We need the front cover of a cabinet filter fan. It lets in 90 m³/h, turns splashes away and holds the filter mat. Staff pull it off by hand, with 60 N at most, several times a year. It must not latch upside down.

Take depth 0 as 3 mm behind the front of the flange it seats on, positive inward. The flange is 199 mm square, the tray's mouth 171 mm, tapering inward by 1° a side and 3° at the floor. Catches on its side walls have crests at x ±84.4 and back edges at depth 15, at y +46 and −52. The ledge behind the mat, at depth 15, has a window 10 mm wide behind each, open to depth 18. The mat's free front lies at depth 3 and wants pressing in by 1 to 2 mm. Two gutters, 10 mm wide at x ±13, run down the flange and must stay open. Four hoods, 23 mm wide at x ±60.5, stand in from the tray's roof and floor: to y ±83 at depth −1.7, where they start, and to ±82.1 at depth 15. The cabinet's wall lies at depth 0.4.

Limits: 225 mm square, nothing ahead of depth −8. Indoors, −10 to 55 °C, UL 94 V-0. Yearly need: 20,000.

The slats decide how this is made. They slope down and outward at 40° and rise 8.8 mm behind openings 10.1 mm high. Less the drip edge, that leaves a 1.1 mm slit straight through, where the mould halves shut on each other. Over the top slat, which ends 2 mm sooner, the slit is 2.8 mm. At 50° they would overlap and couldn't be drawn. A level jet can pass the slit; that is the trade. Only the hooks' barbs need slides, four small ones.

ABS V0 meets the fire rule and is springy enough for the hooks. Each bends 0.6 mm over about 10.5 mm, roughly 1.1% strain. The holding faces slope at 50°, so at a friction of 0.3 a straight pull of about 44 N frees all four; this needs a test. ABS on ABS can reach 0.5, and the pull is then about 79 N, over the 60 N allowed. If the test shows that, the faces must go to 40°, which brings it back to about 44 N. Unequal hook heights make them hit the ledge when the grille is upside down.

The plate is 204 mm square and 6 mm deep, with walls of 1.6 to 1.8 mm. All slats but the top one end at 4.5 and press the mat by 1.5 mm. The bottom rim has two finger notches and two more under the gutters.

The part in FreeCAD (millimetres):

```python
"""Grille."""

import math

import FreeCAD as App
import Part
from FreeCAD import Vector

EDGE_R = 0.6
DRAFT = 1
RIB_DRAFT = 0.5
SHUT_DRAFT = 3  # where the mould's halves meet
FLANGE_FRONT = -3
DRAIN_X = 13
DRAIN_W = 10
GRID_FRONT = 15
GRILLE, GRILLE_R, GRILLE_WALL = 204, 2, 1.6
RIM_H, RIM_INSIDE = 4.5, 200.4
FACE, FACE_Z = 174, -6  # the flat inside the bevel
FACE_BACK = FACE_Z + GRILLE_WALL
LOUVRES, LOUVRE_PITCH, LOUVRE_W = 13, 13.1, 166
SLAT_NOSE, SLAT_T, SLAT_ANGLE, SLAT_R = 3, 1.8, 40, 1.5
SLAT_BACK, TOP_SLAT_BACK = 4.5, 2.5  # the top slat ends early, so that air passes under the tray's roof
SILL = (SLAT_NOSE - LOUVRES * LOUVRE_PITCH) / 2
CHEEKS, CHEEKS_INSIDE, CHEEK_H = 170.4, 166.8, 169.8  # the walls at the slats' ends enter the tray
SPINE_W, SPINE_T = 1.6, 2  # ties the slats together at their backs
SEAT_RIB, SEAT_RIB_W = 196.4, 1  # bears on the flange and sheds water round it; open at the bottom
PRY_X, PRY_W, PRY_DEPTH = 70, 20, 3  # fingertip notches in the bottom rim, to lift the grille off
HOOK_YS = (46, -52)  # unequal, so that the grille latches only with its slats sloping outward
HOOK_W, HOOK_T, HOOK_BARB, HOOK_ANGLE, HOOK_TIP = 8, 1.2, 0.6, 50, 17.8
CATCH_X = 84.4


def prism(points, direction):
    """The closed polygon through these points, extruded."""
    return Part.Face(Part.makePolygon(points + points[:1])).extrude(direction)


def outline(width, height, z, radius=0):
    """A centred rectangle at depth z, with round corners if there is a radius."""
    x, y = width / 2 - radius, height / 2 - radius
    corners = [Vector(x, y, z), Vector(-x, y, z), Vector(-x, -y, z), Vector(x, -y, z)]
    if not radius:
        return Part.makePolygon(corners + corners[:1])
    arcs = [Part.makeCircle(radius, corner, Vector(0, 0, 1), 90 * i, 90 * (i + 1))
            for i, corner in enumerate(corners)]
    edges = []
    for i, arc in enumerate(arcs):
        following = arcs[(i + 1) % 4]
        edges += [arc, Part.makeLine(arc.Vertexes[-1].Point, following.Vertexes[0].Point)]
    return Part.Wire(edges)


def drafted(width, height, start, end, angle=DRAFT, radius=0, at=(0, 0)):
    """A block of this size at depth start, which narrows toward depth end."""
    inset = abs(end - start) * math.tan(math.radians(angle))
    wide = outline(width, height, start, radius)
    narrow = outline(width - 2 * inset, height - 2 * inset, end, radius - inset if radius else 0)
    return Part.makeLoft([wide, narrow], True, True).translated(Vector(at[0], at[1], 0))


HOOKS = [App.Placement(Vector(0, y, 0), App.Rotation(Vector(0, 0, 1), turn)) for turn in (0, 180) for y in HOOK_YS]


def grille_skin(size=GRILLE, under=0):
    """The bevelled plate of the grille, or the room that lies so far under its face."""
    shoulder = size / 2 - RIM_H * math.tan(math.radians(DRAFT))
    rim = RIM_H + (GRILLE - size) * (-FACE_Z - RIM_H) / (GRILLE - FACE)
    half = [(FACE / 2, under + FACE_Z), (shoulder, under - rim), (size / 2, 0)]
    section = half + [(-x, z) for x, z in reversed(half)]
    bar = prism([Vector(x, -size, z) for x, z in section], Vector(0, 2 * size, 0))
    shoulders = [e for e in bar.Edges if abs(e.CenterOfMass.z - (under - rim)) < 0.001]
    bar = bar.makeFillet(EDGE_R, shoulders)
    return bar.common(bar.rotated(Vector(0, 0, 0), Vector(0, 0, 1), 90))


def louvre_section():
    """(y, z) of the lowest opening: the slat's nose, its ridge at the back, and the eave of the next slat."""
    ridge = SILL + (SLAT_BACK - FACE_Z) * math.tan(math.radians(SLAT_ANGLE))
    return (Vector(0, SILL, FACE_Z), Vector(0, ridge, SLAT_BACK),
            Vector(0, SILL + LOUVRE_PITCH - SLAT_NOSE, FACE_Z))


def louvre_mouths():
    """The openings above the slats, as far as they are open to the front."""
    nose, ridge, eave = louvre_section()
    chin, out = nose - Vector(0, SLAT_NOSE / 2, 0), Vector(0, 0, -1)
    section = [chin + out, eave + out, eave, ridge, nose, chin]
    mouth = prism([p - Vector(GRILLE / 2, 0, 0) for p in section], Vector(GRILLE, 0, 0))
    mouth = mouth.makeFillet(SLAT_R, [e for e in mouth.Edges if (e.CenterOfMass - nose).Length < 0.001])
    mouth = mouth.common(drafted(LOUVRE_W, GRILLE, FACE_Z - 1, SLAT_BACK, SHUT_DRAFT))
    mouth = mouth.cut(drafted(SPINE_W, GRILLE, SLAT_BACK, SLAT_BACK - SPINE_T, SHUT_DRAFT))
    return [mouth.translated(Vector(0, k * LOUVRE_PITCH, 0)) for k in range(LOUVRES)]


def louvre_throats():
    """The hollows under the slats, open to the mat on both sides of the spine. Each nose keeps a drip edge."""
    nose, ridge, eave = louvre_section()
    drip = eave + (ridge - eave) * (GRILLE_WALL / (SLAT_BACK - FACE_Z))
    under = Vector(0, LOUVRE_PITCH - SLAT_T / math.cos(math.radians(SLAT_ANGLE)), 0)
    neck = nose + Vector(0, math.tan(math.radians(SLAT_ANGLE)), 1) * GRILLE_WALL
    width = (CHEEKS_INSIDE - SPINE_W) / 2
    throat = prism([drip, neck + under, ridge + under, ridge], Vector(GRILLE / 2, 0, 0))
    throats = [throat.translated(Vector(0, k * LOUVRE_PITCH, 0)) for k in range(-1, LOUVRES)]
    throats.append(Part.makeBox(GRILLE / 2, LOUVRE_PITCH, SLAT_BACK - TOP_SLAT_BACK,
                                Vector(0, ridge.y + (LOUVRES - 1.5) * LOUVRE_PITCH, TOP_SLAT_BACK)))
    room = drafted(width, GRILLE, SLAT_BACK, FACE_Z, RIB_DRAFT, at=((width + SPINE_W) / 2, 0))
    throats = [t.common(room) for t in throats]
    return throats + [t.mirror(Vector(0, 0, 0), Vector(1, 0, 0)) for t in throats]


def grille_hook():
    """A tapered spring arm on the cheek. Its barb holds without play on a sloping face, so that a pull frees it;
    its tip wedges the mat's edge aside."""
    stem, barb = CATCH_X - 0.15, CATCH_X + HOOK_BARB
    slope = math.tan(math.radians(HOOK_ANGLE))
    back, crest = stem - HOOK_T, GRID_FRONT + HOOK_BARB / slope
    section = [(back - 0.4, FACE_BACK), (barb - 0.2, FACE_BACK), (barb - 0.2, SLAT_BACK), (stem, SLAT_BACK + 1),
               (stem, crest - (barb - stem) / slope), (barb, crest), (barb, HOOK_TIP - 0.6),
               (barb - 0.15, HOOK_TIP), (CATCH_X - 0.05, HOOK_TIP), (back, crest)]
    arm = prism([Vector(x, -HOOK_W, z) for x, z in section], Vector(0, 2 * HOOK_W, 0))
    return arm.common(drafted(GRILLE, HOOK_W, FACE_BACK, HOOK_TIP))


def rim_notches():
    """In the bottom rim: two for the fingers, and two under the drains."""
    return [drafted(width, 2 * RIM_H, 0, -PRY_DEPTH, SHUT_DRAFT, at=(side * x, -GRILLE / 2))
            for x, width in ((PRY_X, PRY_W), (DRAIN_X, DRAIN_W)) for side in (-1, 1)]


hook = grille_hook()

# Border
grille = grille_skin()
grille = grille.common(drafted(GRILLE + 0.1, GRILLE + 0.1, 0, FACE_Z - 1, radius=GRILLE_R))  # rounds the corners
grille = grille.cut(grille_skin(RIM_INSIDE, GRILLE_WALL))
grille = grille.cut(rim_notches())

# Slats between two cheeks, which carry the hooks
grille = grille.fuse(drafted(CHEEKS, CHEEK_H, FACE_BACK, SLAT_BACK)).removeSplitter()
grille = grille.cut(louvre_throats())
grille = grille.multiFuse([hook.transformed(place.toMatrix()) for place in HOOKS]).removeSplitter()
grille = grille.cut(louvre_mouths())

# Rib that seats on the flange
rib_h = GRILLE_WALL / 2
rib = Part.makeBox(SEAT_RIB, SEAT_RIB, rib_h, Vector(-SEAT_RIB / 2, -SEAT_RIB / 2, FLANGE_FRONT - rib_h))
rib = rib.cut(Part.makeBox(SEAT_RIB - 2 * SEAT_RIB_W, SEAT_RIB, rib_h,
                           Vector(-SEAT_RIB / 2 + SEAT_RIB_W, -SEAT_RIB / 2 - SEAT_RIB_W, FLANGE_FRONT - rib_h)))
grille = grille.fuse(rib).removeSplitter()

result = grille
Part.show(result)
```
